- Joins two ion-source bushings, screens 60 mm of each, and holds an electrode at 80 kV.
- Datum: axis and upper bushing seat. Dimensions are diameters in mm.
- Upper bushing, epoxy or alumina: end 320–404; eight 5/16 screws from below on 382, from 0°; 1/4 in dowels at 60°, 240°.
- Lower bushing, up to 20 below: end 320–490, covering those screws; eight 1/4-20 screws on 467, from 22.5°; pressed 4 × 16 pins at 60°, 240°, 6 proud.
- Electrode, molybdenum: 240 across, seat 73 above, facing down; four 8-32 screws on 224, from 45°; 3/16 in dowels at 60°, 240°.
- Side lead: 6-32, 270°.
- Pumping passage between bushing interiors: 25 cm². Gas must pass the electrode.
- Loads: 10 kN air, bushing to bushing; 300 N across the axis; 75 Nm; 30 N electrode.
- Vacuum inside, with BF3, PH3 and AsH3 (all fatal if inhaled); 20–100 °C, wet cleaning.
- 40 a year; 8 kg maximum.

Air load should pass straight between the bushings, so a flat flange sits between them, in one piece with the screening tube. Bare 6061-T6 keeps it light and conductive. At 40 a year it is turned from a hollow billet, then milled and drilled.

The flange is 16 mm thick: a 2 mm recess, 4 mm under the screw washers and 10 mm for the sunk heads. Each face has one vacuum O-ring groove, 4 mm deep, which squeezes 5.3 mm cord by 25%. The two are staggered, leaving at least 8 mm of metal behind each. Two more grooves in the lower face lie outside the 5/16 screws and hold no vacuum.

Only 16.5 mm separates the tube from the upper bushing's bore. Thirty-six 11 mm holes fit there and give 34 cm².

Windows milled through the end wall let gas past the electrode and leave four tabs. At 7 mm thick, they give the 8-32 screws about 1.6 diameters of thread. One seat of each dowel pair is a radial slot, so the aluminium can grow. The pressed pins both sit in round holes, so for them the lower bushing needs the slot. A 12 mm radius on the upper rim lowers the electric field.

CAD program (CadQuery, mm):

```python
"""Support tube, standing on its lower end at Z = 0. The datum, the upper bushing's seat, is at Z = 86."""

import math

import cadquery as cq

HEIGHT = 166
TUBE_R, SKIRT_R, BORE_R = 143.5, 142.5, 138
TOP_ROUND, LIP_ROUND, ROOT_FILLET = 3, 2, 5
FLANGE_R, FLANGE_Z, FLANGE_T = 250, 72, 16
RIM_ROUND, RIM_CHAMFER = 12, 0.5
RECESS_R, RECESS_DEPTH, RECESS_LEAD = 202.5, 2, 1.5
COLLAR_R, COLLAR_SLOPE = 159, 3
FLANGE_TOP = FLANGE_Z + FLANGE_T
RECESS_Z = FLANGE_TOP - RECESS_DEPTH
UPPER_GROOVE, LOWER_GROOVES = 174.5, (164.5, 204, 221.5)
GROOVE_W = 7
GROOVE_DEPTH, GROOVE_FILLET = 4, 0.5  # squeezes the cord by 25%
GROOVE_BREAK = 0.2  # keeps the edges from nicking the ring
PUMP_D, PUMP_R, PUMP_ANGLES = 11, 151, range(5, 360, 10)
BALL_D, UPPER_BALL = 16, (PUMP_R + 1, FLANGE_TOP + 5)
LOWER_BALL = (PUMP_R, FLANGE_Z - 5.4)
DOWEL_ANGLES = SLOT_ANGLE, HOLE_ANGLE = 60, 240
SLOT_TRAVEL, LEAD_IN = 1.5, 0.5
BOLT_D, BOLT_R, BOLT_ANGLES = 9, 191, range(0, 360, 45)  # ASME B18.3 cap screws, 5/16, tightened to 12 Nm
HEAD_D, HEAD_DEPTH = 14.5, 10  # sinks the head and a NAS1149 washer, 14.3 x 1.6
DOWEL_D = 6.45  # slip fit on the bushing's ASME B18.8.2 dowels, 1/4
TAP_RUNOUT = 2  # pitches that a bottoming tap cuts beyond the full thread
MOUNT_D, MOUNT_PITCH, MOUNT_CORE, MOUNT_SINK = 6.35, 1.27, 5.1, 7.2  # 1/4-20 UNC, tightened to 6 Nm
MOUNT_R, MOUNT_ANGLES = 233.5, [a + 22.5 for a in BOLT_ANGLES]
MOUNT_THREAD, MOUNT_DEPTH = 10, 14.5  # full thread, and the flat floor
MOUNT_TAPPED = MOUNT_THREAD + TAP_RUNOUT * MOUNT_PITCH
PIN_HOLE = 3.98
PIN_PROUD = 6
PIN_LENGTH = 16
PIN_DEPTH, PIN_VENT = PIN_LENGTH - PIN_PROUD, 2.5
LEAD_D, LEAD_PITCH, LEAD_CORE, LEAD_SINK = 3.5, 0.794, 2.7, 5  # thread 6-32 UNC
LEAD_Z = FLANGE_Z + 6
LEAD_THREAD, LEAD_DEPTH = 8, 12  # full thread, and the blind end
LEAD_TAPPED = LEAD_THREAD + TAP_RUNOUT * LEAD_PITCH
CHANNEL_W, CHANNEL_ANGLES = 2.5, (0, 180)
CHANNEL_DEPTH = 2
UPPER_CHANNEL = (UPPER_GROOVE + GROOVE_W / 2, RECESS_R + RECESS_LEAD)
LOWER_CHANNEL = (LOWER_GROOVES[0] + GROOVE_W / 2, BOLT_R)
TIP_R, WINDOW_R, WINDOW_FILLET = 103, 137.5, 19
SEAT_R, SEAT_FILLET = 126, 1.5
TAB_T, LEDGE_T = 7, 11
NARROW_ANGLES, NARROW_SPAN, NARROW_ROUND = (135, 315), 15, 5
WIDE_ANGLES, WIDE_SPAN, WIDE_ROUND = (52.5, 232.5), 30, 12
NARROW_BEVEL, BEVEL_OFFSET = 1.5, 3
WIDE_BEVEL = 0.5
SCREW_D = 4.17
SCREW_SINK = 4.7
SCREW_R, SCREW_ANGLES = 112, range(45, 360, 90)
TAB_DOWEL_D = 4.85  # slip fit on the electrode's ASME B18.8.2 dowels, 3/16
TAB_Z, LEDGE_Z = HEIGHT - TAB_T, HEIGHT - LEDGE_T


def ring(radius, angles):
    """Places on a circle about the axis."""
    return [(radius * math.cos(math.radians(a)), radius * math.sin(math.radians(a))) for a in angles]


def from_below(body, radius, angles, z=FLANGE_Z):
    """Places on a lower face of the body, looking down."""
    face = cq.Workplane(cq.Plane((0, 0, z), (1, 0, 0), (0, 0, -1)))
    return body.copyWorkplane(face).pushPoints(ring(radius, [-a for a in angles]))


def rounded(sketch, corners):
    """The sketch with its corners rounded, each given as x, y and rounding."""
    for x, y, rounding in corners:
        if rounding:
            corner = cq.selectors.NearestToPointSelector((x, y, 0))
            sketch = sketch.reset().vertices(corner).fillet(rounding)
    return sketch.reset()


def rounded_polygon(corners):
    """A polygon with rounded corners."""
    points = [(x, y) for x, y, _ in corners]
    return rounded(cq.Sketch().polygon(points + points[:1]), corners)


def turned_section():
    """Half of the turned section: x is the radius, y the height."""
    return rounded_polygon([  # radius, height, rounding
        (BORE_R, 0, LIP_ROUND),
        (SKIRT_R, 0, LIP_ROUND),
        (SKIRT_R, FLANGE_Z, ROOT_FILLET),  # lower root
        (FLANGE_R - RIM_CHAMFER, FLANGE_Z, 0),
        (FLANGE_R, FLANGE_Z + RIM_CHAMFER, 0),
        (FLANGE_R, FLANGE_TOP, RIM_ROUND),
        (RECESS_R + RECESS_LEAD, FLANGE_TOP, 0),
        (RECESS_R, RECESS_Z, 0),
        (COLLAR_R, RECESS_Z, 0),
        (COLLAR_R - COLLAR_SLOPE, FLANGE_TOP, ROOT_FILLET),
        (TUBE_R, FLANGE_TOP, ROOT_FILLET),
        (TUBE_R, HEIGHT, TOP_ROUND),
        (TIP_R, HEIGHT, 0),
        (TIP_R, TAB_Z, 0),
        (SEAT_R, TAB_Z, SEAT_FILLET),
        (SEAT_R, LEDGE_Z, LIP_ROUND),
        (BORE_R, LEDGE_Z, ROOT_FILLET),
    ])


def seal_groove(inner, face, way):
    """Section of an O-ring groove that goes up (way 1) or down (way -1) from its face."""
    outer = inner + GROOVE_W
    mouth, edge, floor = [face + way * depth for depth in (-GROOVE_BREAK, GROOVE_BREAK, GROOVE_DEPTH)]
    return rounded_polygon([
        (inner - 2 * GROOVE_BREAK, mouth, 0),
        (inner, edge, 0),
        (inner, floor, GROOVE_FILLET),
        (outer, floor, GROOVE_FILLET),
        (outer, edge, 0),
        (outer + 2 * GROOVE_BREAK, mouth, 0),
    ])


def window():
    """The opening in the end wall, which leaves two wide and two narrow tabs."""
    tabs = [(a, WIDE_SPAN, WIDE_ROUND) for a in WIDE_ANGLES] + [(a, NARROW_SPAN, NARROW_ROUND) for a in NARROW_ANGLES]
    tabs.sort()
    flanks = [(angle - span / 2, angle + span / 2) for angle, span, _ in tabs]
    outline = cq.Workplane("XY").moveTo(*ring(WINDOW_R, flanks[0])[0])
    corners = []
    for (angle, _, rounding), (start, end), (following, _) in zip(tabs, flanks, flanks[1:] + flanks[:1]):
        gap = (following - end) % 360
        tip_start, tip_middle, tip_end = ring(TIP_R, (start, angle, end))
        wall_start, wall_middle, wall_end = ring(WINDOW_R, (end, end + gap / 2, end + gap))
        outline = (
            outline.lineTo(*tip_start)
            .threePointArc(tip_middle, tip_end)
            .lineTo(*wall_start)
            .threePointArc(wall_middle, wall_end)
        )
        corners += [(*p, rounding) for p in (tip_start, tip_end)]
        corners += [(*p, WINDOW_FILLET) for p in (wall_start, wall_end)]
    return rounded(cq.Sketch().face(outline.close().val()), corners)


def bevel_tracks():
    """Lines that run round the tabs, BEVEL_OFFSET off their edges, each with the size of its bevel."""
    edges = [e for e in window().wires().val().offset2D(-BEVEL_OFFSET)[0].Edges() if e.Length() > 1]
    tracks = []
    for angles, size in ((NARROW_ANGLES, NARROW_BEVEL), (WIDE_ANGLES, WIDE_BEVEL)):
        for x, y in ring(TIP_R, angles):
            tip = cq.Vertex.makeVertex(x, y, 0)
            nearest = sorted(edges, key=lambda e: e.distance(tip))[:5]
            tracks.append((cq.Wire.assembleEdges(nearest), size))
    return tracks


tube = cq.Workplane("XZ").placeSketch(turned_section()).revolve(360, (0, 0, 0), (0, 1, 0))
grooves = [seal_groove(UPPER_GROOVE, RECESS_Z, -1)] + [seal_groove(r, FLANGE_Z, 1) for r in LOWER_GROOVES]
for groove in grooves:
    tube = tube.cut(cq.Workplane("XZ").placeSketch(groove).revolve(360, (0, 0, 0), (0, 1, 0)))

# Tabs, with the electrode's screw holes
opening_depth = LEDGE_T + ROOT_FILLET
tube = tube.cut(
    cq.Workplane("XY", origin=(0, 0, HEIGHT - opening_depth)).placeSketch(window()).extrude(opening_depth)
)
tube = tube.newObject(tube.faces(">Z").val().innerWires()).edges().fillet(LIP_ROUND)
for track, size in bevel_tracks():
    bevel = cq.Sketch().face(track.offset2D(BEVEL_OFFSET + size)[0])
    tube = tube.cut(
        cq.Workplane("XY", origin=(0, 0, TAB_Z)).placeSketch(bevel).extrude(BEVEL_OFFSET, taper=45)
    )
tube = from_below(tube, SCREW_R, SCREW_ANGLES, TAB_Z).cskHole(SCREW_D, SCREW_SINK, 90)

# Dowel seats of the electrode and the upper bushing, with lead-ins on the mating faces
for radius, size, z in ((SCREW_R, TAB_DOWEL_D, TAB_Z), (BOLT_R, DOWEL_D, RECESS_Z)):
    slot, hole = ring(radius, DOWEL_ANGLES)
    tube = tube.cut(
        cq.Workplane("XY", origin=(0, 0, z - FLANGE_T))
        .pushPoints([hole])
        .circle(size / 2)
        .pushPoints([slot])
        .slot2D(SLOT_TRAVEL + size, size, SLOT_ANGLE)
        .extrude(2 * FLANGE_T)
    )
    slot_mouth, hole_mouth = [
        cq.selectors.BoxSelector((x - size, y - size, z - LEAD_IN), (x + size, y + size, z + LEAD_IN))
        for x, y in (slot, hole)
    ]
    tube = tube.edges(slot_mouth + hole_mouth).chamfer(LEAD_IN)

# Upper bushing: cap screws and washers, sunk under the face that the lower bushing covers
tube = from_below(tube, BOLT_R, BOLT_ANGLES).cboreHole(BOLT_D, HEAD_D, HEAD_DEPTH)

# Lower bushing: tapped holes, and pin seats with a shoulder to press to and a hole to vent and knock out by
tube = from_below(tube, MOUNT_R, MOUNT_ANGLES).cskHole(MOUNT_D, MOUNT_SINK, 90, MOUNT_TAPPED)
tube = from_below(tube, MOUNT_R, MOUNT_ANGLES).hole(MOUNT_CORE, MOUNT_DEPTH)
tube = from_below(tube, MOUNT_R, DOWEL_ANGLES).cskHole(PIN_HOLE, PIN_HOLE + 2 * LEAD_IN, 90, PIN_DEPTH)
tube = from_below(tube, MOUNT_R, DOWEL_ANGLES).hole(PIN_VENT)

# Leak test: helium enters at the recess wall and reaches the air side of both vacuum seals,
# the lower one through two bolt holes, which take slot-vented screws
for (start, end), z in ((UPPER_CHANNEL, RECESS_Z), (LOWER_CHANNEL, FLANGE_Z)):
    tube = tube.cut(
        cq.Workplane("XY", origin=(0, 0, z - CHANNEL_DEPTH))
        .pushPoints(ring((start + end) / 2, CHANNEL_ANGLES))
        .slot2D(end - start + CHANNEL_W, CHANNEL_W)
        .extrude(2 * CHANNEL_DEPTH)
    )

# Tapped hole for the high-voltage lead
lead = cq.Workplane("XZ", origin=(0, -FLANGE_R, LEAD_Z))
tube = tube.copyWorkplane(lead).pushPoints([(0, 0)]).cskHole(LEAD_D, LEAD_SINK, 90, LEAD_TAPPED)
tube = tube.copyWorkplane(lead).pushPoints([(0, 0)]).hole(LEAD_CORE, LEAD_DEPTH)

# Pumping holes join the gaps between the tube and the two bushings; a sharp mouth would start arcs there
tube = (
    tube.copyWorkplane(cq.Workplane("XY", origin=(0, 0, HEIGHT)))
    .pushPoints(ring(PUMP_R, PUMP_ANGLES))
    .hole(PUMP_D)
)
for r, z in (UPPER_BALL, LOWER_BALL):
    tube = tube.cut(
        cq.Workplane("XY", origin=(0, 0, z))
        .polarArray(r, PUMP_ANGLES[0], 360, len(PUMP_ANGLES))
        .sphere(BALL_D / 2, combine=False)
    )

result = tube
```
